Each of a motor's twelve stator teeth is a separate steel pack, wound before the ring is closed. Both ends of every tooth need insulation between steel and wire, which makes 96,000 pieces a year.

Heights are from the pack's end face, radii from the motor axis.

- Tooth: 4.4 mm wide, from radius 16.7 to the yoke at 23.8 mm.
- A notch in the pack's back, 2 mm wide and open outward from radius 25.3 mm, is free for locating.
- Coil: 66 turns of 0.45 mm wire between radii 16.9 and 23.6 mm. It rises 2.7 mm above the insulation and must not slip off either end.
- A circuit board rests on the insulators at 5 mm height, clear of the coil.
- The rotor turns inside radius 15 mm.
- From the pack's end face on, a housing surrounds the winding. Its bore is 54 mm at the motor's front end and 52.5 mm at the rear.
- 200 V supply; about 120 °C in a warm motor; flame-retardant.

At 96,000 a year a small moulding is the obvious form. PBT with 30% glass, in a V0 grade, insulates, stands the heat and stays stiff under wire tension.

The piece is a bobbin end. A bridge 1 mm thick and 4.4 mm wide covers the tooth. At its inner end a lip 0.9 mm thick and 4 mm high stops the coil, whose top lies at 3.7 mm. At its outer end a wall 8 mm wide and 5 mm high does the same and carries the board 1.3 mm above the wire. The wall follows a 50 mm circle, inside the housing's bore.

A tab 1.9 mm wide drops 1.5 mm into the notch. It keeps the piece from sliding sideways or toward the rotor until the wire holds it down. It is 0.6 mm thick, and the arm that carries it ends flush with its outer side. Their outer corners clear the housing's 52.5 mm bore by 0.23 mm. With a tab 0.8 mm thick they would come within 0.03 mm, which is less than a moulding can hold.

Lip and wall taper by 0.6° so that they leave the mould. The same shape serves both ends of the tooth.

CAD program (FreeCAD, mm):

```python
"""End insulator. Covers one end of a tooth: the coil lies between lip and wall, the wall carries the connection board, and a tab enters the pack's notch."""

import math

import FreeCAD as App
import Part
from FreeCAD import Vector

TOOTH_W = 4.4
SHOE_R = 16.7
YOKE_R = 23.8
NOTCH_R = 25.3
NOTCH_W = 2
INSULATOR_D, INSULATOR_T, INSULATOR_H, INSULATOR_W, INSULATOR_LIP = 50, 1, 5, 8, (0.9, 6.4, 4)
TAPER = math.tan(math.radians(0.6))


def block(x, length, width, height, z=0):
    """Box from x along +x, centred on y."""
    return Part.makeBox(length, width, height, Vector(x, -width / 2, z))


def tapered_block(x, length, width, height):
    """Block on z = 0 whose four sides lean inwards."""
    d = height * TAPER
    wedge = Part.makeWedge(
        x, 0, -width / 2, -width / 2 + d, x + d,
        x + length, height, width / 2, width / 2 - d, x + length - d,
    )
    return wedge.rotated(Vector(0, 0, 0), Vector(1, 0, 0), 90)


tab = (0.6, NOTCH_W - 0.1)  # thickness and width; its arm clears the housing's 52.5 bore by 0.23

# The cone's seam is turned to -x, away from the wall
cone = Part.makeCone(INSULATOR_D / 2, INSULATOR_D / 2 - INSULATOR_H * TAPER, INSULATOR_H)
cone = cone.rotated(Vector(0, 0, 0), Vector(0, 0, 1), 180)
wall = tapered_block(YOKE_R, 4, INSULATOR_W, INSULATOR_H).common(cone)

lip = tapered_block(SHOE_R - INSULATOR_LIP[0], *INSULATOR_LIP)

floor = block(SHOE_R - 0.5, YOKE_R - SHOE_R + 1, TOOTH_W, INSULATOR_T)
arm = block(NOTCH_R + 0.1 + tab[0] - 3, 3, tab[1], INSULATOR_T)
notch_tab = block(NOTCH_R + 0.1, tab[0], tab[1], 1.5, -1.5)

result = wall.multiFuse([lip, floor, arm, notch_tab]).removeSplitter()
Part.show(result)
```
